This is a toy spider's head, with fangs, mouth parts and small eyes. Measure from the middle of the leg axle, x forward and z up. The body's front wall, 1.2 mm thick, has its outer face at x = 18.5 mm. Its two shells close round the head's neck in a notch 8.2 to 8.7 mm wide, from z = 0.6 to 7.9 mm, and alone must hold it. Behind the wall the gear case reaches x = 15.8 mm. A hood with the large eyes is bonded on from above, from x = 18.7 to about 30 mm, down to z = 2.3 mm. Two gate marks need 0.6 mm of room: on the body's wall 5.6 mm to the left, and under the hood's left edge at x = 21.4 mm. The turning legs pass 20 mm from the middle plane. Children will pull at the fangs. We need 200,000 a year.

The head must stay in a notch without a screw, so the neck is 8.0 mm wide and ends in a flange 10.4 mm wide behind the wall. The flange is 1.15 mm thick and stops at x = 16.05 mm, just short of the gear case. Once the shells close, it can't be pulled out.

I mould skull, fangs, mouth parts and four small eyes as one piece in ABS, which is tough and takes the hood's glue. The skull is open from below, with walls of about 1.2 to 2 mm, so a plain core forms it. Fangs, mouth parts and neck are cored from below as well. Solid, the fangs would be about 5 mm thick and the mouth parts over 4 mm, beside 1.4 mm in the skull's rear wall. The neck would be about 4 mm thick from the flange's back to the inside of that wall. ABS would sink and form voids in all three. The cores leave fangs and mouth parts with walls of about 2 mm. In the fangs they run out at x = 40 mm; the tips ahead of that stay solid, but are under 3.5 mm thick. The neck has a slot from x = 17.4 to 18.6 mm, 4 mm wide and up to z = 5.8 mm. A forward pull of 90 N at the fangs' tips then stresses the neck to about 27 MPa, and ABS bears about 40 MPa. As plain balls, the lower two small eyes would overhang the skull's front by a little over 0.1 mm and catch in the mould's upper half; so below its widest line, each of them runs straight down into the skull. Across the fangs the head is about 29 mm wide, well inside the legs.

A groove in the rear wall and a pocket at the left fang's root give the two gate marks their 0.6 mm. The groove leaves about 1.0 mm of the wall.

The model, in CadQuery:

```python
"""Head. The red head, cored out from below, with fangs, palps, four small eyes and a flanged neck."""

import math
import cadquery as cq

DRAFT = 1.0
RIB_DRAFT = 0.6
PLAY = 0.1
FRONT_X, FRONT_WALL = 18.5, 1.2
HEAD_X, HEAD_WALL = 18.7, 1.4
SKULL = [(18, 8.5, -1.2, 10.5, 0.6, 2.8), (21, 8.45, -2.2, 10.45, 0.3, 2.8), (24, 8.4, -2.8, 10.35, -0.3, 2.8), (27, 8.1, -3, 9.4, -1, 2.75),
         (29.5, 6.9, -2.9, 7.4, -1.2, 2.6), (31.2, 4.8, -2.6, 4.7, -1.3, 2.5), (32.1, 2.2, -2.3, 1.4, -1.5, 2.3)]
SKULL_ROOM = [(19, 7.2, -12, 9.1, -7, 4.4), (24, 7.1, -12, 8.9, -7, 4.4), (27, 6.4, -12, 7.6, -7, 4), (29, 5, -12, 5.2, -7, 3.6), (30.1, 2.8, -12, 1.6, -7, 3)]
FANG = [(7.7, 19.4, 1, -0.6, 1.5, 0.5, 2), (8.7, 21.2, 2.3, -2.1, 2.1, 0.3, 2), (9.2, 23.6, 2.9, -3, 2.1, -0.2, 2), (9.8, 26.6, 3.1, -4.2, 1.3, -1.3, 1.8),
        (10.9, 30.2, 3.1, -6.2, -0.8, -3.6, 1.5), (10.9, 33, 2.8, -6.9, -2.2, -4.6, 1.5), (10.5, 36, 2.5, -7.5, -3.2, -5.3, 1.5),
        (9.8, 40, 2, -7.8, -4.4, -6.1, 1.55), (8.7, 43, 2, -7.9, -5.2, -6.5, 1.7), (6.9, 45.3, 1.6, -7.5, -5.6, -6.5, 2), (6.2, 46.4, 0.6, -6.9, -6.1, -6.5, 2)]
SHEATH_X, SHEATH = (26.2, 37), 0.3  # the armour plate round the middle of each fang
FANG_CREST = [(26.8, 10.6, 1, 1), (29, 11.4, 0.1, 1.1), (31.2, 11.7, -1.3, 1.1), (36, 10.9, -3.2, 1), (40, 10, -4.5, 0.9), (43.4, 8.6, -5.5, 0.7)]  # x, y, z, diameter
FANG_ROOM = ((22.2, 25.8), (8.2, 10.4), (-6, -0.2))  # cored out of each fang's root
# Cored out of each fang from its root on; the roof runs out through the underside behind the tip
FANG_CORE = [(9.3, 24, 0.8, -12, -0.6, -9, 4), (9.6, 27, 1.4, -12, -1.2, -9, 4), (10.9, 30.2, 1.4, -12, -3, -9, 4), (10.9, 33, 1.3, -12, -4.4, -9, 4),
             (10.5, 36, 1.1, -12, -5.3, -9, 4), (10, 38.6, 0.9, -12, -6, -9, 4), (9.6, 40.6, 0.7, -12, -8.4, -9, 4)]
PALP = [(2.6, 30.3, 1.4, -2.6, 0.6, -1.25, 2), (2.2, 31.5, 2.8, -4.5, 1.7, -1.4, 2), (2.2, 33.2, 2.8, -6.2, 0.5, -3, 2), (2.3, 34.8, 2.1, -7.3, -2.2, -5.2, 2),
        (2.4, 36, 1.2, -7.6, -5.2, -6.7, 2), (2.4, 36.6, 0.5, -7.7, -6.8, -7.3, 2)]
TONGUE = [(31, 1.2, -2.8, 1.9, -1.3, 2), (32.2, 1.3, -4, 1.3, -1.8, 2), (33.4, 1.2, -5.2, -0.2, -3.2, 2), (34.8, 0.7, -5.9, -3.6, -5.2, 2)]
# Cored out of each palp, from the skull's room on
PALP_CORE = [(2.2, 29.4, 1.2, -12, -0.2, -9, 4), (2.2, 31.4, 1.3, -12, -0.4, -9, 4), (2.2, 33.2, 1.3, -12, -3, -9, 4), (2.3, 34.4, 1, -12, -6, -9, 4),
             (2.3, 35.2, 0.7, -12, -8.4, -9, 4)]
SMALL_EYES = [((27.3, 3.8, 7.4), 2.8), ((29.9, 2.1, 4.5), 3.2)]  # centre and diameter of each ball
EYE_STEP, EYE_FOOT = 0.05, 2.4  # the foot under each lower eye: how far it stands out from the ball, and its height
NECK_WIDTH = 8.0
NECK_Z = (0.6, 7.8)
FLANGE = 1.2
NECK_ROOM = ((17.4, 18.6), (-2, 2), (0.4, 5.8))  # the slot cored out of the neck
HOOD_WIDEST_X = 21.4
HOOD_EDGE_Z = 2.3
BELLY_GATE_Y, BELLY_GATE_WIDTH, HOOD_GATE_WIDTH = 5.6, 2.0, 1.6  # on the belly's front wall, and under the hood's left edge
GATE_ROOM = 0.6  # the head is relieved to stand this far from both gates, for their vestiges


def eased(rows, lead, count):
    """Rows at even steps, on curves through the given ones that never overshoot them; the first `lead` columns set the steps."""
    steps = [math.dist(a[:lead], b[:lead]) for a, b in zip(rows, rows[1:])]
    rates = [[(v - u) / h for u, v in zip(a, b)] for a, b, h in zip(rows, rows[1:], steps)]
    slopes = [rates[0], *([2 * p * q / (p + q) if p * q > 0 else 0 for p, q in zip(a, b)] for a, b in zip(rates, rates[1:])), rates[-1]]
    out = []
    for i in range(count):
        s, k = i * sum(steps) / (count - 1), 0
        while k < len(steps) - 1 and s > steps[k]:
            s, k = s - steps[k], k + 1
        t, h = s / steps[k], steps[k]
        out.append([(1 + 2 * t) * (1 - t) ** 2 * a + t * (1 - t) ** 2 * h * p + t * t * (3 - 2 * t) * b + t * t * (t - 1) * h * q
                    for a, b, p, q in zip(rows[k], rows[k + 1], slopes[k], slopes[k + 1])])
    return out


def section(y, x, half, bottom, top, mid, fullness):
    """An oval across X, widest at mid, from where both halves lean in by the draft."""
    edges = []
    for high in (top - mid, bottom - mid):
        lean = min(math.tan(math.radians(1.5 * DRAFT)) * abs(high), 0.6 * half)
        turns = [k * math.pi / 200 for k in range(201)]
        rise = [math.sin(t) ** (2 / fullness) if 0 < k < 200 else 0 for k, t in enumerate(turns)]
        fine = [cq.Vector(x, y + (half - lean * r) * math.copysign(abs(math.cos(t)) ** (2 / fullness), math.cos(t)), mid + high * r) for t, r in zip(turns, rise)]
        run = [0]
        for a, b in zip(fine, fine[1:]):
            run.append(run[-1] + (b - a).Length)
        spots = [(sum(r <= run[-1] * k / 10 for r in run) - 1, run[-1] * k / 10) for k in range(1, 10)]
        points = [fine[0], *(fine[i] + (fine[i + 1] - fine[i]) * ((s - run[i]) / (run[i + 1] - run[i])) for i, s in spots), fine[-1]]
        ways = [cq.Vector(0, -lean, way * high).normalized() * (run[-1] / 10) for way in (1, -1)]
        edges.append(cq.Edge.makeSpline(points, tangents=ways, parameters=list(range(11)), scale=False))
    return cq.Wire.assembleEdges(edges)


def body(rows, count=18):
    """A smooth solid along X through rows (x, half width, bottom, top, widest line, fullness), with y in front if it lies off the middle."""
    return cq.Workplane(obj=cq.Solid.makeLoft([section(*row) for row in eased([(0, *r)[-7:] for r in rows], 5, count)]))


def oval_loft(stations, fullness=2.0):
    """A loft through ovals; a station is a centre and two half axes."""
    turns = [2 * math.pi * (k + 0.5) / 8 for k in range(8)]
    shape = [[math.copysign(abs(v) ** (2 / fullness), v) for v in (math.cos(t), math.sin(t))] for t in turns]
    wires = [cq.Wire.assembleEdges([cq.Edge.makeSpline([at + a * u + b * v for u, v in shape], periodic=True, parameters=list(range(9)))])
             for at, a, b in stations]
    return cq.Workplane(obj=cq.Solid.makeLoft(wires))


def block(x, y, z, corner=0.0, draft=DRAFT):
    """A block over the spans x and y that narrows by the draft from z[0] to z[1]."""
    outlines = []
    for height, less in zip(z, (0, abs(z[1] - z[0]) * math.tan(math.radians(draft)))):
        outline = cq.Sketch().rect(abs(x[1] - x[0]) - 2 * less, abs(y[1] - y[0]) - 2 * less)
        if corner:
            outline = outline.vertices().fillet(corner - less).reset()
        outlines.append(outline.moved(cq.Location(cq.Vector(sum(x) / 2, sum(y) / 2, height))))
    return cq.Workplane("XY").placeSketch(*outlines).loft(ruled=True)


def around(centre, width):
    return centre - width / 2, centre + width / 2


def both_sides(shape):
    return shape.newObject([shape.val(), shape.mirror("XZ").val()])


def ahead(x, z, lean):
    """All that lies in front of a wall through (x, z) whose top leans forward by the angle."""
    return cq.Workplane("XY").box(60, 60, 60, centered=(False, True, True)).rotate((0, 0, 0), (0, 1, 0), lean).translate((x, 0, z))


back = FRONT_X - FRONT_WALL - PLAY
sheath = [(y + SHEATH / 3, x, half + SHEATH, bottom - SHEATH, top + SHEATH / 2, *rest)
          for y, x, half, bottom, top, *rest in eased(FANG, 5, 24) if SHEATH_X[0] < x < SHEATH_X[1]]
crest = [(cq.Vector(x, y, z - d / 4), cq.Vector(0, d * 0.7, 0), cq.Vector(0, 0, d / 2)) for x, y, z, d in eased(FANG_CREST, 3, 12)]
palp = body(PALP, 12)

head = (
    body(SKULL, 14)
    .intersect(ahead(HEAD_X, NECK_Z[0], DRAFT))
    .union(both_sides(body(FANG, 24)))
    .union(both_sides(body(sheath, 8)))
    .union(both_sides(oval_loft(crest)))
    .union(palp)
    .union(palp.mirror("XZ"))
    .union(body(TONGUE, 8))
)
for centre, d in SMALL_EYES:
    ball = cq.Workplane("XY").sphere(d / 2).rotate((0, 0, 0), (0, 0, 1), 180).rotate((0, 0, 0), (0, 1, 0), -45).translate(centre)
    head = head.union(both_sides(ball))
centre, d = SMALL_EYES[1]  # the lower eyes run straight down from their widest line, so that the mould's upper half comes off them
foot = cq.Solid.makeCone(d / 2 + EYE_STEP, d / 2 + EYE_STEP + EYE_FOOT * math.tan(math.radians(DRAFT)), EYE_FOOT, cq.Vector(*centre), cq.Vector(0, 0, -1))
head = head.union(both_sides(cq.Workplane(obj=foot)))

head = (
    head
    .cut(body(SKULL_ROOM, 10).intersect(ahead(HEAD_X + HEAD_WALL, 0, DRAFT)))
    .cut(both_sides(block(*FANG_ROOM, 0.9)))
    .cut(both_sides(body(FANG_CORE, 14)))
    .cut(both_sides(body(PALP_CORE, 10)))
    .cut(block((FRONT_X - 1, FRONT_X + GATE_ROOM + 0.15), around(BELLY_GATE_Y, BELLY_GATE_WIDTH + 1), (12, -3), draft=RIB_DRAFT))
    .cut(block(around(HOOD_WIDEST_X, HOOD_GATE_WIDTH + 0.9), (SKULL[1][1] - 0.3, 12), (6, HOOD_EDGE_Z - GATE_ROOM)))
    .union(block((back - 0.5, HEAD_X + 0.8), (-NECK_WIDTH / 2, NECK_WIDTH / 2), NECK_Z))
    .union(block((back - 1.15, back), (-NECK_WIDTH / 2 - FLANGE, NECK_WIDTH / 2 + FLANGE), (NECK_Z[0], NECK_Z[1] + FLANGE), 0.3, RIB_DRAFT))
    .cut(block(*NECK_ROOM, 0.3, RIB_DRAFT))
)

result = head
```
